- Spreads the screws' clamping force over the hub of a two-blade carbon propeller, 1.45 m across, on a passenger drone.
- Hub: 170 mm long in the direction of the blades, 72 mm wide, with round ends and a flat top.
- Six M8 socket screws on a 55 mm circle, the first in line with the blades. Their heads are 13 mm across.
- A 26 mm shaft spigot stands up through the hub's centre.
- The motor gives up to 65 N m. Thrust reaches 920 N, and on four of the six rotors it pulls the propeller toward this plate.
- Outdoors, turning at up to 3,100 rpm.
- 600 a year: six for each craft.

Screw heads alone would dig into the carbon, so a 5 mm plate of 7075 lies between. It is cut by laser, tumbled to take off the edges, and anodised.

The torque goes through friction. At the screws' radius, 65 N m makes 65 / (6 x 0.0275) = 394 N for each. With a friction of 0.15 that asks for 2.6 kN of clamping from each screw, which an M8 gives easily.

Round the screws the plate is 76 mm wide, 2 mm past the hub on each side. That leaves 6.5 mm outside the four 9 mm holes nearest its edges. Toward the blades it tapers to 18 mm radii and is 156 mm long. On four of the rotors the blades bend against it, and the length carries that pressure out from the screws. A 16 mm hole in each end takes off 6 g together. The centre hole is 26.2 mm, so the spigot centres the plate and keeps it in balance.

The part in OpenSCAD (millimetres):

```openscad
/* Clamp plate. */

$fn = 96;

SPIGOT_D = 26;
PROP_PLATE = 5;
PROP_SCREWS = [for (k = [0:5]) 27.5 * [cos(60 * k), sin(60 * k)]];
CLEAR_8 = 9;

module clamp_holes() {
    circle(SPIGOT_D / 2 + 0.1);
    for (p = PROP_SCREWS)
        translate(p) circle(d = CLEAR_8);
}

linear_extrude(PROP_PLATE)
    difference() {
        hull() {
            circle(38);
            for (x = [-60, 60])
                translate([x, 0]) circle(18);
        }
        clamp_holes();
        for (x = [-58, 58])
            translate([x, 0]) circle(d = 16);
    }
```
